Each side of a tin robot's head carries a round, stepped ear in bright colour. It is an ornament, but fingers will catch it when the head is gripped.

- Seat: a flat side wall of 0.23 mm sheet with a bright nickel finish, 34 mm deep and 40 mm high.
- One round hole, 2.7 mm across, 20 mm above the head's underside and midway from front to back.
- The inside of the wall can be reached through the open face during assembly.
- The bright finish must not be scratched or heated from outside.
- The same piece serves left and right.
- 40,000 a year.

Steps and a solid colour in one piece, 40,000 times a year, suit an ABS moulding. It is round, so it fits either side and needs no particular angle.

The ear is 15 mm across and stands 4.5 mm proud, in three curved steps with a small dimple at the top. A solid lump of that size would sink as it cools, so it is hollow from behind and meets the wall with a rim 1.2 mm wide.

A 2.5 mm stem runs from the middle of the dome through the 2.7 mm hole. Inside the hollow it tapers slightly, to leave the mould. Its tail is melted to a head 4.25 mm across inside the robot's head, so the heat stays away from the bright finish outside. That head laps the hole by almost 0.8 mm all round and draws the rim against the sheet.

CAD program (CadQuery, mm):

```python
"""Ear. The origin is the middle of its seat, on the outside of the head's wall at the hole; z points out of the head."""

import math
import cadquery as cq

TIN = 0.23
EAR_RIDGES = ((7.5, 0), (6.6, 2.4), (5, 3.8), (2.8, 4.5))  # radius, height
EAR_DIMPLE_R, EAR_DIMPLE_H = 1.6, 0.4
EAR_WALL, EAR_STEM_D = 1.2, 2.5
HEAD_RATIO, HEAD_HEIGHT = 1.7, 0.35  # of a rivet head, in shank diameters


def rivet_head(d, z, way):
    """The head on a shank's end at z, pointing up or down."""
    head_d, height = HEAD_RATIO * d, HEAD_HEIGHT * d
    head = cq.Workplane("XY", origin=(0, 0, z)).circle(head_d / 2).extrude(way * height)
    return head.faces(">Z" if way > 0 else "<Z").edges().fillet(0.7 * height)


def rod(d, start, end):
    return cq.Workplane("XY", origin=(0, 0, start)).circle(d / 2).extrude(end - start)


def make_ear():
    (rim, _), (_, top) = EAR_RIDGES[0], EAR_RIDGES[-1]
    profile = cq.Workplane("XZ").moveTo(*EAR_RIDGES[0])
    for low, high in zip(EAR_RIDGES, EAR_RIDGES[1:]):
        profile = profile.radiusArc(high, -1.2 * math.dist(low, high))
    part = (
        profile
        .lineTo(EAR_DIMPLE_R + EAR_DIMPLE_H, top)
        .lineTo(EAR_DIMPLE_R - EAR_DIMPLE_H, top - EAR_DIMPLE_H)
        .lineTo(0, top - EAR_DIMPLE_H)
        .lineTo(0, 0)
        .lineTo(EAR_STEM_D / 2, 0)
        .lineTo(EAR_STEM_D / 2 + 0.1, top - EAR_WALL)
        .radiusArc((rim - EAR_WALL, 0), rim - EAR_WALL)
        .close()
        .revolve(360, (0, 0), (0, 1))
    )
    return part.union(rod(EAR_STEM_D, -TIN, 0)).union(rivet_head(EAR_STEM_D, -TIN, -1))


result = make_ear()
```
